Between a top case at z = 24 and a cover at z = 3.6, this part carries the works of a 40 × 20 mm servo (z from the underside, y from the middle toward the output); four 2 mm screws pass on 15.6 × 35.6 mm, and 50,000 are needed a year, for damp air up to 50 °C. From below come a 17 mm motor (y = -10.2, face z = 22, 5.5 mm pilot, screws 11 mm apart, 5 mm pinion up to z = 25.9), an 11 mm square potentiometer (y = 9.8, face z = 22.8, 5 mm bush, 3 mm shaft, screw at y = 1.9), a board with its top at z = 2.8 and, at the output end, a cable grommet (neck 6.6 × 4.2 mm, squeezed by 0.4 mm). Above are 2 mm gear pins at y = -1.2 and -10.2, a 14.1 mm wheel round the first, a 7.9 mm cup round the second, and a 6 mm bearing bore at y = 9.8, z = 26.2, loaded with 80 N.

I make this a tube with one 1.2 mm deck, so gears and wiring have separate rooms. It is injection moulded in PBT-GF30, which takes up little water and keeps the axes in place in damp air.

The second pin stands right over the motor pinion. A 7.4 mm hood therefore bridges the pinion, and a 4.6 mm tower on it holds the pin in a seat 2.5 mm deep. The hood is cut away toward the first pin, where the wheel has to reach the pinion.

The bearing sits on a hollow post, 5.99 mm across, with the potentiometer's shaft inside. At the deck the post is 7.2 mm outside and 5.1 mm inside, and 80 N acting 3.45 mm higher bends it to about 10 MPa.

Under the deck, a 5.52 mm bore centres the motor and two keys hold the potentiometer square. Four ribs run down to carry the board, two of them with pegs. Lips 1 mm high locate the top case, and a notch in the output end takes the grommet.

The model, in CadQuery:

```python
"""Middle case."""

import math
import cadquery as cq


class Spur:
    def __init__(self, module, pressure, shift, thinning, teeth, face):
        self.module, self.pressure, self.shift, self.thinning = module, pressure, shift, thinning
        self.teeth, self.face = teeth, face


def gear_pair(form, pinion, wheel, sunk=0, thinner=0):
    """Pinion and wheel of one stage, each from (teeth, face width). The wheel's teeth lie deeper (sunk), or are thinner, by so many modules."""
    module, pressure, shift, thinning = form
    return Spur(*form, *pinion), Spur(module, pressure, -shift - sunk, thinning + thinner, *wheel)


CASE_W = 20
CASE_L = 40
CORNER_R = 1.3
LOWER_SEAM, UPPER_SEAM, SEAM_BEVEL = 3.6, 24, 0.12
WALL, DRAFT, BOSS_DRAFT, INSIDE_R, FLOOR_R = 1, 0.6, 1, 0.5, 0.25
FIT, LEAD_IN = 0.05, 0.3  # least gap, entry chamfers
PLAY = 0.12
LIP_PLAY = 0.1
SLIP = 0.01
SCREW_PITCH = (15.6, 35.6)
POST_R = 2.1
SCREW_HOLE_D = 2.2
PILOT_D = 1.7
PAD_DRAFT = 3
DECK_T, LIP_T, LIP_H, SIDE_LIP_L, END_LIP_L = 1.2, 0.9, 1, 29, 9
HOOD_D, HOOD_ROOF_Z, TOWER_D, TOWER_Z, HOOD_CLEAR, SHUT_OFF = 7.4, 26.3, 4.6, 29.6, 0.19, 2
THRUST_PAD_H, PIN_BOSS_D, DECK_BOSS_D, MOTOR_PAD_W = 0.2, 3.8, 4.6, 3.6
PARTITION_Y, PARTITION_Z, PARTITION_T = -0.95, 14, 1.1
LEDGES, RIB_T, LEDGE_T = ((7.4, PARTITION_Y), (6.7, 12.2)), 1.6, 1.1  # inner end and y of the two pairs of ribs that carry the board
PEG_X, PEG_D, PEG_H = 8.2, 1, 1.4  # on the rear ledges
POT_BOSS_D, POT_TIE_W, POT_KEY_L, POT_KEY_H, POT_PILOT_TOP = 4, 2.6, 7, 2, 23.1
COVER_INSET = 0.1
OUTPUT_Y = 9.8
MOTOR_PINION, FIRST_WHEEL = gear_pair((0.3, 20, 0.3, 0.08), (14, 2), (46, 1), sunk=0.12)
THIRD_PINION, OUTPUT_WHEEL = gear_pair((0.5, 25, 0.25, 0.02), (12, 4.1), (32, 3.8), thinner=0.06)
GEAR_BORE = 2.02
GEAR_PLAY = 0.03
PIN_D, LONG_PIN_L, SHORT_PIN_L, PIN_TOP, PIN_CHAMFER = GEAR_BORE - GEAR_PLAY, 13, 8.5, 35.6, 0.1
PIN_PRESS = 0.01
BEARING_BORE = 6
BEARING_W = 2.5
LOWER_BEARING_Z = 26.2
SHOULDER_D = 7
SEAT_LEAD_IN = 0.2
HUB_GAP = 0.3
MOTOR_Z = 22
MOTOR_BOSS_D = 5.5
MOTOR_SCREW_PITCH = 11
MOTOR_HOLE_D = 1.8
MOTOR_PILOT_PLAY = 0.02
POT_W = 11
POT_H = 6.4
POT_BUSH_D = 5
POT_BUSH_H = 2.2
POT_SHAFT_HOLE = 3.4
POT_EAR_Y = -7.9
POT_EAR_T = 1
BOARD_T = 0.8
BOARD_Z = 2
RELIEF_CORNER_R = 0.5
NECK = (6.2, 3.8)


def tan(degrees):
    return math.tan(math.radians(degrees))


def level(z):
    return cq.Workplane("XY", origin=(0, 0, z))


def centres(a, b):
    return a.module * (a.teeth + b.teeth) / 2


def tip_radius(gear):
    return gear.module * (gear.teeth / 2 + 1 + gear.shift)


PIN_Y = OUTPUT_Y - centres(THIRD_PINION, OUTPUT_WHEEL)
MOTOR_Y = PIN_Y - centres(MOTOR_PINION, FIRST_WHEEL)
DECK_Z = UPPER_SEAM - DECK_T
POT_EAR_Z = DECK_Z - POT_H
BOARD_TOP = BOARD_Z + BOARD_T
PEG_Y = LEDGES[1][1]
LEAD_Z = LOWER_SEAM + NECK[1] / 2


def both_sides(x, y=0):
    return [(-x, y), (x, y)]


def cone(bottom_r, top_r, h, x, y, z):
    """An upright cone on the centre of its lower end."""
    return cq.Solid.makeCone(bottom_r, top_r, h, cq.Vector(x, y, z))


def seat(d, depth, lead_in):
    """The hollow of a plain round seat, from its mouth up."""
    return level(0).circle(d / 2).extrude(depth).union(cone(d / 2 + lead_in, d / 2, lead_in, 0, 0, 0))


def room(inset, post_r, mouth, depth):
    """The drafted inside of a case part, round its four screw posts, from the height of its mouth up (or down, if depth is negative)."""
    width, length = CASE_W - 2 * inset, CASE_L - 2 * inset
    inner_x, inner_y = SCREW_PITCH[0] / 2 - post_r, SCREW_PITCH[1] / 2 - post_r
    outline = (
        cq.Sketch()
        .rect(width, length)
        .rarray(SCREW_PITCH[0] + 2 * post_r, SCREW_PITCH[1] + 2 * post_r, 2, 2)
        .rect(4 * post_r, 4 * post_r, mode="s")
        .reset()
        .vertices(cq.selectors.BoxSelector((-inner_x - FIT, -inner_y - FIT, -1), (inner_x + FIT, inner_y + FIT, 1)))
        .fillet(post_r)
        .reset()
        .vertices("<X or >X or <Y or >Y")
        .fillet(INSIDE_R)
        .reset()
    )
    inside = level(mouth).placeSketch(outline).extrude(depth, taper=DRAFT)
    return inside.faces(">Z" if depth > 0 else "<Z").edges().fillet(FLOOR_R)


def first_gear_sweep():
    """The room that the first gear needs to drop down its pin, past the hood."""
    foot_r, hood_top = tip_radius(FIRST_WHEEL) + HOOD_CLEAR, HOOD_ROOF_Z + WALL
    knee_r = foot_r + (hood_top - UPPER_SEAM) * tan(SHUT_OFF)
    lower = cone(foot_r, knee_r, hood_top - UPPER_SEAM, 0, PIN_Y, UPPER_SEAM)
    upper = cone(knee_r, knee_r + (TOWER_Z - hood_top) * tan(DRAFT), TOWER_Z - hood_top, 0, PIN_Y, hood_top)
    return cq.Workplane(obj=lower).union(upper)


height = UPPER_SEAM - LOWER_SEAM

# Tube and deck
case = (
    level(LOWER_SEAM)
    .placeSketch(cq.Sketch().rect(CASE_W, CASE_L).vertices().fillet(CORNER_R).reset())
    .extrude(height, taper=DRAFT)
    .faces("<Z or >Z")
    .edges()
    .chamfer(SEAM_BEVEL)
    .cut(room(WALL, POST_R, LOWER_SEAM, height - DECK_T))
)

# Lips that locate the top case
lip_x, lip_y = (side / 2 - WALL - LIP_PLAY - LIP_T / 2 for side in (CASE_W, CASE_L))
lips = (
    level(UPPER_SEAM)
    .pushPoints(both_sides(lip_x))
    .rect(LIP_T, SIDE_LIP_L)
    .pushPoints([(0, -lip_y), (0, lip_y)])
    .rect(END_LIP_L, LIP_T)
    .extrude(LIP_H, taper=BOSS_DRAFT)
    .faces(">Z")
    .edges("<X or >X or <Y or >Y")
    .chamfer(LEAD_IN)
)
case = case.union(lips)

# Hood over the motor pinion, which carries the second gear's pin
hood_h, tower_h = HOOD_ROOF_Z + WALL - UPPER_SEAM, TOWER_Z - HOOD_ROOF_Z - WALL
hood = (
    cq.Workplane(obj=cone(HOOD_D / 2, HOOD_D / 2 - hood_h * tan(BOSS_DRAFT), hood_h, 0, MOTOR_Y, UPPER_SEAM))
    .union(cone(TOWER_D / 2, TOWER_D / 2 - tower_h * tan(BOSS_DRAFT), tower_h, 0, MOTOR_Y, HOOD_ROOF_Z + WALL))
    .cut(first_gear_sweep())
)
case = case.union(hood)

# Thrust pad of the first gear, post of the lower bearing
thrust_pad = level(UPPER_SEAM).moveTo(0, PIN_Y).circle(PIN_BOSS_D / 2).extrude(THRUST_PAD_H)
shoulder_h = LOWER_BEARING_Z - UPPER_SEAM
shoulder = cone(SHOULDER_D / 2 + shoulder_h * tan(PAD_DRAFT), SHOULDER_D / 2, shoulder_h, 0, OUTPUT_Y, UPPER_SEAM)
post = (
    level(LOWER_BEARING_Z)
    .moveTo(0, OUTPUT_Y)
    .circle((BEARING_BORE - SLIP) / 2)
    .extrude(BEARING_W - FIT)
    .faces(">Z")
    .edges()
    .chamfer(SEAT_LEAD_IN)
)
case = case.union(thrust_pad).union(shoulder).union(post)

# Under the deck: motor pads, partition, ledges with the board's pegs, potentiometer keys and boss
motor_pads = (
    level(MOTOR_Z)
    .moveTo(0, MOTOR_Y)
    .slot2D(MOTOR_SCREW_PITCH + MOTOR_PAD_W, MOTOR_PAD_W)
    .extrude(DECK_Z - MOTOR_Z)
    .moveTo(0, MOTOR_Y)
    .circle(HOOD_D / 2)
    .extrude(DECK_Z - MOTOR_Z)
    .moveTo(0, PIN_Y)
    .circle(DECK_BOSS_D / 2)
    .extrude(DECK_Z - MOTOR_Z)
)
partition = level(DECK_Z).moveTo(0, PARTITION_Y).rect(CASE_W - WALL, PARTITION_T).extrude(PARTITION_Z - DECK_Z, taper=DRAFT)
case = case.union(motor_pads).union(partition)
for rib_x, y in LEDGES:
    rib_end, ledge_x, ledge_end = (CASE_W - WALL) / 2, rib_x + LEAD_IN, CASE_W / 2 - COVER_INSET - WALL - LIP_PLAY
    ribs = (
        level(DECK_Z)
        .pushPoints(both_sides((rib_x + rib_end) / 2, y))
        .rect(rib_end - rib_x, RIB_T)
        .extrude(LOWER_SEAM - DECK_Z, taper=DRAFT)
    )
    ledges = (
        level(LOWER_SEAM)
        .pushPoints(both_sides((ledge_x + ledge_end) / 2, y))
        .rect(ledge_end - ledge_x, LEDGE_T)
        .extrude(BOARD_TOP - LOWER_SEAM, taper=BOSS_DRAFT)
    )
    case = case.union(ribs).union(ledges)
pegs = (
    level(BOARD_TOP - PEG_H)
    .pushPoints(both_sides(PEG_X, PEG_Y))
    .circle(PEG_D / 2)
    .extrude(PEG_H)
    .faces("<Z")
    .edges()
    .chamfer(LEAD_IN)
)
keys = (
    level(DECK_Z)
    .pushPoints(both_sides((POT_W + 2 * LIP_PLAY + WALL) / 2, OUTPUT_Y))
    .rect(WALL, POT_KEY_L)
    .extrude(-POT_KEY_H, taper=DRAFT)
)
key_ties = (  # the keys run into the rear ribs
    level(DECK_Z)
    .pushPoints(both_sides(LEDGES[1][0], PEG_Y))
    .rect(WALL, RIB_T)
    .extrude(-POT_KEY_H, taper=DRAFT)
)
case = case.union(pegs).union(keys).union(key_ties)
pot_screw_y, boss_z = OUTPUT_Y + POT_EAR_Y, POT_EAR_Z + POT_EAR_T
pot_boss = cone(POT_BOSS_D / 2, POT_BOSS_D / 2 + (DECK_Z - boss_z) * tan(BOSS_DRAFT), DECK_Z - boss_z, 0, pot_screw_y, boss_z)
pot_tie = (
    level(DECK_Z)
    .moveTo(0, (pot_screw_y + PARTITION_Y) / 2)
    .rect(POT_TIE_W, pot_screw_y - PARTITION_Y)
    .extrude(boss_z + LEAD_IN - DECK_Z, taper=BOSS_DRAFT)
)
pilot_h = POT_PILOT_TOP - boss_z
case = (
    case.union(pot_boss)
    .union(pot_tie)
    .cut(cone(PILOT_D / 2, PILOT_D / 2 - pilot_h * tan(DRAFT), pilot_h, 0, pot_screw_y, boss_z))
    .cut(cone(SCREW_HOLE_D / 2, SCREW_HOLE_D / 2 - LEAD_IN, LEAD_IN, 0, pot_screw_y, boss_z))
)

# Motor's pilot bore and screw holes
bore_r, roof_h = (MOTOR_BOSS_D + MOTOR_PILOT_PLAY) / 2, HOOD_ROOF_Z - UPPER_SEAM
motor_holes = (
    level(MOTOR_Z)
    .moveTo(0, MOTOR_Y)
    .circle(bore_r)
    .pushPoints(both_sides(MOTOR_SCREW_PITCH / 2, MOTOR_Y))
    .circle(MOTOR_HOLE_D / 2)
    .extrude(UPPER_SEAM - MOTOR_Z)
)
case = (
    case.cut(cone(bore_r + LEAD_IN, bore_r, LEAD_IN, 0, MOTOR_Y, MOTOR_Z))
    .cut(motor_holes)
    .cut(cone(bore_r, bore_r - roof_h * tan(BOSS_DRAFT), roof_h, 0, MOTOR_Y, UPPER_SEAM))
)

# Potentiometer's bush and shaft
bore_r, shaft_h = (POT_BUSH_D + PLAY) / 2, LOWER_BEARING_Z + BEARING_W - DECK_Z
case = (
    case.cut(cone(bore_r + LEAD_IN, bore_r, LEAD_IN, 0, OUTPUT_Y, DECK_Z))
    .cut(level(DECK_Z).moveTo(0, OUTPUT_Y).circle(bore_r).extrude(POT_BUSH_H + HUB_GAP))
    .cut(cone(POT_SHAFT_HOLE / 2 + shaft_h * tan(BOSS_DRAFT), POT_SHAFT_HOLE / 2, shaft_h, 0, OUTPUT_Y, DECK_Z))
)

# Seats that the two gear pins are pressed into, down to their floors
for y, z, length in ((PIN_Y, UPPER_SEAM + THRUST_PAD_H, LONG_PIN_L), (MOTOR_Y, TOWER_Z, SHORT_PIN_L)):
    hollow = seat(PIN_D - PIN_PRESS, z - PIN_TOP + length, PIN_CHAMFER)
    case = case.cut(hollow.rotate((0, 0, 0), (1, 0, 0), 180).translate((0, y, z)))

# Screw holes, cored from both ends, and the notch for the strain relief
mouth_r = SCREW_HOLE_D / 2 + height / 2 * tan(DRAFT)
for x in (-SCREW_PITCH[0] / 2, SCREW_PITCH[0] / 2):
    for y in (-SCREW_PITCH[1] / 2, SCREW_PITCH[1] / 2):
        case = case.cut(cone(SCREW_HOLE_D / 2, mouth_r, height / 2, x, y, LOWER_SEAM + height / 2))
        case = case.cut(cone(mouth_r, SCREW_HOLE_D / 2, height / 2, x, y, LOWER_SEAM))
top_x, foot_x = NECK[0] / 2, NECK[0] / 2 + NECK[1] * tan(BOSS_DRAFT)
notch_foot, notch_top = LEAD_Z - NECK[1] / 2, LEAD_Z + NECK[1] / 2
notch = (
    cq.Workplane("XZ", origin=(0, CASE_L / 2, 0))
    .polyline([(-foot_x, notch_foot), (foot_x, notch_foot), (top_x, notch_top), (-top_x, notch_top)])
    .close()
    .extrude(1.5 * WALL)
    .edges("|Y")
    .edges(">Z")
    .fillet(RELIEF_CORNER_R)
)
case = case.cut(notch)

result = case
```
